Two upright 5 mm steel plates carry the tilting head of a welding positioner. This part joins them and forms the front wall of the control box. 200 are needed a year.

Datum: x from the plates' rear edge, y from the middle, z from the bench.

- The plates' inner faces are at y = ±142.5, each lined with 1.5 mm cover sheet. The cover's top has its underside at z = 259.5.
- M8 screws enter from outside at x = 10 and 60, z = 69 and 234, on both sides. Nobody can hold a nut inside.
- The wall's front face is at x = 80, its lower edge at z = 28.
- A floor tray slides in from the rear as far as x = 63.5, with side lips up to z = 44.
- The wall takes an M16 panel socket at y = 106, z = 225, and an M4 earth stud at y = 110, z = 130.
- Each plate is bolted to the bench and takes its own load down. This part keeps them square and spaced.
- Spatter and dust strike the front.

Because the plates carry their own loads to the bench, this part needs depth to keep them square rather than thick metal. I fold it from 1.5 mm DC01, which welds well to the nuts it must hold.

The side flanges run from the front face back to x = −4, 84 mm deep, so all four screws a side land on them. With screws 50 mm apart along x and 165 mm up, each flange holds its plate against turning. Eight weld nuts sit in 10.5 mm holes, and the screws need no second hand.

The flanges start at z = 52, 8 mm above the tray's lips. Between the upper and lower screws they are cut back to 24 mm, which takes out about 0.19 kg. Lips 16 mm deep stiffen the top and bottom edges, and the lower one ends 0.5 mm from the tray.

Below the flanges the wall and its lower lip run out to the cover at y = ±141, from the lower edge up to z = 51. If they stopped where the flanges' bends begin, at ±138, a slot 3 mm wide and 24 mm high beside the cover on each side would let spatter and dust into the box. The last millimetre under each flange is cut away as relief for the bend. This 1 mm slit, the edge below it, which only butts against the cover, and the 3 mm hole at each top corner are closed with sealant once the cover is on.

The blank is laser cut, the lips folded first and the flanges after. It is powder coated once the nuts are on, with their threads plugged and a 12 mm spot masked on both faces round the earth stud's hole, because the stud and the nut under its lug must sit on bare steel.

The part in OpenSCAD (millimetres):

```openscad
// Cross member. Front wall of the box; its deep flanges tie the side plates together.

$fn = 96;

SPAN = 285;  // between the side plates
CORNER_R = 10;
SIDE_SCREWS = [for (x = [10, 60], z = [69, 234]) [x, z]];
HEAD_GLAND = [0, 106];
COVER_T = 1.5;
CROSS_T = 1.5;
BOX_TOP = 261;
BOX_BOTTOM = 28;
BOX_FRONT = 80;
BOX_LIP = 16;
CROSS_REAR = -4;
CROSS_LOW = 52;
CROSS_EAR = 34;
CROSS_WAIST = 24;
CROSS_RELIEF = 1;  // slit under each flange, for its bend
MOTOR_SOCKET_AT = [HEAD_GLAND[1], 225];
SOCKET_D = 16;
CROSS_EARTH = [110, 130];
BOX_IN = SPAN / 2 - COVER_T;
WELD_NUT_PILOT = [10.5, 0.8];
STUD_D = 4;
eps = 0.01;

// Unit vector to the left of the way from a to b
function left(a, b) = let (w = (b - a) / norm(b - a)) [-w[1], w[0]];

// Arcs of radius r around the bend centres
function bends(corners, t, r) = [
    for (i = [1 : len(corners) - 2])
        let (l = left(corners[i - 1], corners[i]),
             m = left(corners[i], corners[i + 1]))
        for (a = [0 : 360 / $fn : 90])
            corners[i] + 2 * t * (l + m) - r * (l * cos(a) + m * sin(a))
];

function reversed(points) = [for (i = [len(points) - 1 : -1 : 0]) points[i]];

// Section of sheet folded square to the left, inner radius t, through its outer corners.
module folded(corners, t) {
    n = len(corners);
    polygon(concat(
        [corners[0]],
        bends(corners, t, 2 * t),
        [corners[n - 1], corners[n - 1] + t * left(corners[n - 2], corners[n - 1])],
        reversed(bends(corners, t, t)),
        [corners[0] + t * left(corners[0], corners[1])]
    ));
}

// Extrude an XZ section to both sides of the middle
module across(half)
    rotate([90, 0, 0])
        linear_extrude(2 * half, center = true)
            children();

top = BOX_TOP - COVER_T;
bend = 2 * CROSS_T;
lip = BOX_FRONT - BOX_LIP;

module sheet() {
    across(BOX_IN - bend)
        folded([[lip, BOX_BOTTOM], [BOX_FRONT, BOX_BOTTOM], [BOX_FRONT, top], [lip, top]], CROSS_T);
    // Below the flanges, wall and lip close up to the cover
    across(BOX_IN)
        folded([[lip, BOX_BOTTOM], [BOX_FRONT, BOX_BOTTOM], [BOX_FRONT, CROSS_LOW - CROSS_RELIEF]], CROSS_T);
    translate([0, 0, CROSS_LOW])
        linear_extrude(top - bend - CROSS_LOW)
            folded([[CROSS_REAR, -BOX_IN], [BOX_FRONT, -BOX_IN], [BOX_FRONT, BOX_IN], [CROSS_REAR, BOX_IN]], CROSS_T);
}

module side_openings() {
    low = CROSS_LOW + CROSS_EAR;
    high = top - CROSS_EAR - 2 * bend;
    waist = BOX_FRONT - CROSS_WAIST;
    rear = CROSS_REAR - 2 * CORNER_R;  // rounded end clear of the flanges

    for (p = SIDE_SCREWS)
        translate(p) circle(d = WELD_NUT_PILOT[0]);
    offset(r = CORNER_R) offset(delta = -CORNER_R)
        translate([rear, low]) square([waist - rear, high - low]);
}

difference() {
    sheet();
    across(SPAN) side_openings();
    // motor socket and earth stud
    translate([BOX_FRONT - CROSS_T - eps, 0, 0])
        rotate([90, 0, 90])
            linear_extrude(CROSS_T + 2 * eps) {
                translate(MOTOR_SOCKET_AT) circle(d = SOCKET_D + 0.3);
                translate(CROSS_EARTH) circle(d = STUD_D);
            }
}
```
